- A whisker that lets a small robot feel what it meets with the middle of its nose, at up to 92 mm/s.
- Datum: the hinge of a microswitch lever, at the right of the nose. The lever points left and leans 12.5° forward. It is 16 mm long, 3.6 mm wide and 0.3 mm thick, of stainless steel.
- A crimped ferrule joins whisker and lever, from 9 to 21 mm out from the hinge.
- The switch trips at 2.6 N mm about the hinge and stops after 10.5°.
- It must cover two other hinges, 26.7 and 30.3 mm to the left, and reach at least 45 mm left.
- Fixed parts begin level with the hinge. At least 10 mm must remain ahead of them at full travel.
- Walls come square or up to 45° from either side. Two side whiskers help to feel them: their tips stand 14 mm ahead of the hinge, one 37 mm to its right and one 94 mm to its left.
- A snag must bend the whisker before the lever. Desk dust and damp hands; two a year.

To yield before the lever, the strip must be much weaker. At 4 × 0.15 mm it has 4 × 0.15²/(3.6 × 0.3²), or 0.28, of the lever's section modulus. Spring steel lets it flex back after a knock, and a thin copper coat slows rust while it is whole. Where a wall rubs it through, the copper makes the steel rust faster, so the strip needs a wipe of oil now and then.

The strip is cut flat by laser and bent twice. A straight root of 19 mm lies along the lever and fills the ferrule. A 19 mm flank then turns 35° forward, and a 13 mm tail turns back by 60°. The nose so formed stands 36 mm beside the hinge and 19 mm ahead of it. Because it is further beside than ahead, a wall turns the lever and doesn't just push on the hinge. A square wall trips it with 2.6/36 = 0.07 N.

Slanted walls are left to the side whiskers. From the right, a wall at more than 28° (tan 28° = 19/36) would reach the hinge before the nose, so this whisker alone would miss it. But the right whisker's tip meets any wall over 4° first, as (19 - 14)/(36 + 37) = 0.07, and the left one's any over 5°, as (19 - 14)/(94 - 36) = 0.09.

At full travel the nose is still 12.4 mm ahead of the hinge. The tail ends 49 mm to the left and slopes backward, so its tip doesn't dig in. Square corners in steel 0.15 mm thick can cut a finger, so all four are rounded to 1 mm in the laser's outline, and the cut edges are rubbed smooth.

The part in FreeCAD (millimetres):

```python
"""Middle feeler. It reaches from the right across the robot's nose, and its foremost bend stands further beside the hinge than ahead of it, so that a wall turns it.

The origin is on the lever's front face, 5 mm out from the hinge; x runs out along the lever, y up and z forward, square to the lever.
"""

import math
import FreeCAD as App
import Part
from FreeCAD import Vector

FEELER_W = 4
FEELER_T = 0.15
FEELER_CORNER = 1  # square corners could cut a finger
NOSE_ROOT, NOSE_FLANK, NOSE_TAIL, NOSE_RISE, NOSE_TURN, NOSE_BEND_R = 19, 19, 13, 35, -60, 0.8  # the middle feeler


def polar(radius, degrees):
    return Vector(radius * math.cos(math.radians(degrees)), 0, radius * math.sin(math.radians(degrees)))


def left(way):
    return Vector(-way.z, 0, way.x)


def bent_strip(points, thickness, radius):
    """The edge view of a bent strip, from the corners of its middle line and its inner bend radius."""
    ways = [(b - a).normalize() for a, b in zip(points, points[1:])]
    middle_r = radius + thickness / 2
    edges = []
    ends = []
    for side in (1, -1):
        offset = side * thickness / 2
        start = points[0] + left(ways[0]) * offset
        end = points[-1] + left(ways[-1]) * offset
        ends.append((start, end))
        for p, a, b in zip(points[1:-1], ways, ways[1:]):
            turn = math.atan2(a.x * b.z - a.z * b.x, a.dot(b))
            reach = middle_r * math.tan(abs(turn) / 2)
            rise = math.copysign(middle_r * (1 / math.cos(turn / 2) - 1), turn)
            bend_start = p - a * reach + left(a) * offset
            bend_middle = p + left((a + b).normalize()) * (rise + offset)
            bend_end = p + b * reach + left(b) * offset
            edges.append(Part.LineSegment(start, bend_start).toShape())
            edges.append(Part.Arc(bend_start, bend_middle, bend_end).toShape())
            start = bend_end
        edges.append(Part.LineSegment(start, end).toShape())
    for p, q in zip(*ends):
        edges.append(Part.LineSegment(p, q).toShape())
    return Part.Face(Part.Wire(Part.sortEdges(edges)[0]))


root = Vector(NOSE_ROOT, 0, FEELER_T / 2)
nose = root + polar(NOSE_FLANK, NOSE_RISE)
edge_view = bent_strip([Vector(0, 0, FEELER_T / 2), root, nose, nose + polar(NOSE_TAIL, NOSE_RISE + NOSE_TURN)], FEELER_T, NOSE_BEND_R)
feeler = edge_view.translated(Vector(0, -FEELER_W / 2, 0)).extrude(Vector(0, FEELER_W, 0))
feeler = feeler.makeFillet(FEELER_CORNER, sorted(feeler.Edges, key=lambda e: e.Length)[:4])  # the shortest edges are the corners of the two ends

result = feeler
Part.show(result)
```
